The sensor bar at the end of a model race car's hinged boom slides over a smooth indoor course at 4 m/s and meets ramps of 10°, on two runners that each bear about 0.2 N. A runner fits under a 1.6 mm circuit board whose underside must stay 5.9 mm above the floor; an M3 pan-head screw (head Ø5.6 x 2.4 mm) comes up through it and the board, and the board's straight rear edge lies 5.5 mm behind the screw's axis. Make two a year.

A runner should slide easily, ride up a ramp and keep pointing ahead on a single screw.

Acetal slides well and wears slowly. The side profile is laser-cut from 8 mm sheet, and the screw hole is then drilled and counterbored.

The sole is flat for 8 mm. Ahead of it the nose rises at 14°, steeper than the 10° ramp, and its front edge is rounded by 2 mm. The heel rises at the same angle.

Against turning, a lip 1.5 mm thick stands up behind the board's edge with 0.1 mm of play. It is 1.3 mm high, so it stays below the board's top.

The Ø6 counterbore is 2.9 mm deep. It leaves 3 mm of acetal under the board and keeps the screw head 0.5 mm off the floor, which is also the allowance for wear.

The part in CadQuery (millimetres):

```python
"""Skid. It lies on its side: y is up."""

from math import radians, tan
import cadquery as cq

CLEAR = {1.6: 1.8, 2: 2.2, 2.5: 2.9, 3: 3.2}  # clearance holes
SENSOR_Z, BOARD_T = 7.5, 1.6  # top face of the crossbar; thickness of all boards
SKID_X = -289
SKID_W = 8
SKID_BORE = 6
SKID_FLOOR = 3
SKID_SOLE, SKID_NOSE, SKID_RISE, SKID_LIP = 4, 10, 14, (1.5, 1.3)  # half the flat sole; the nose's length and degrees; the lip behind the crossbar
SKID_H = SENSOR_Z - BOARD_T
BAR_X = -309.5
BAR_REAR = 26


def skid_body():
    """A ski, from the floor under its screw. The lip behind the crossbar's edge keeps it pointing ahead."""
    nose, lip = -SKID_SOLE - SKID_NOSE, BAR_X + BAR_REAR + 0.1 - SKID_X
    heel, slope = lip + SKID_LIP[0], tan(radians(SKID_RISE))
    return (
        cq.Workplane("XY")
        .polyline([(-SKID_SOLE, 0), (SKID_SOLE, 0), (heel, (heel - SKID_SOLE) * slope), (heel, SKID_H + SKID_LIP[1]), (lip, SKID_H + SKID_LIP[1]), (lip, SKID_H),
                   (nose, SKID_H), (nose, SKID_NOSE * slope)])
        .close()
        .extrude(SKID_W)
        .edges("|Z")
        .edges(cq.selectors.NearestToPointSelector((nose, SKID_NOSE * slope, SKID_W / 2)))
        .fillet(2)
    )


result = (
    skid_body()
    .copyWorkplane(cq.Workplane("XZ", origin=(0, 0, SKID_W / 2)))
    .cboreHole(CLEAR[3], SKID_BORE, SKID_H - SKID_FLOOR)
)
```
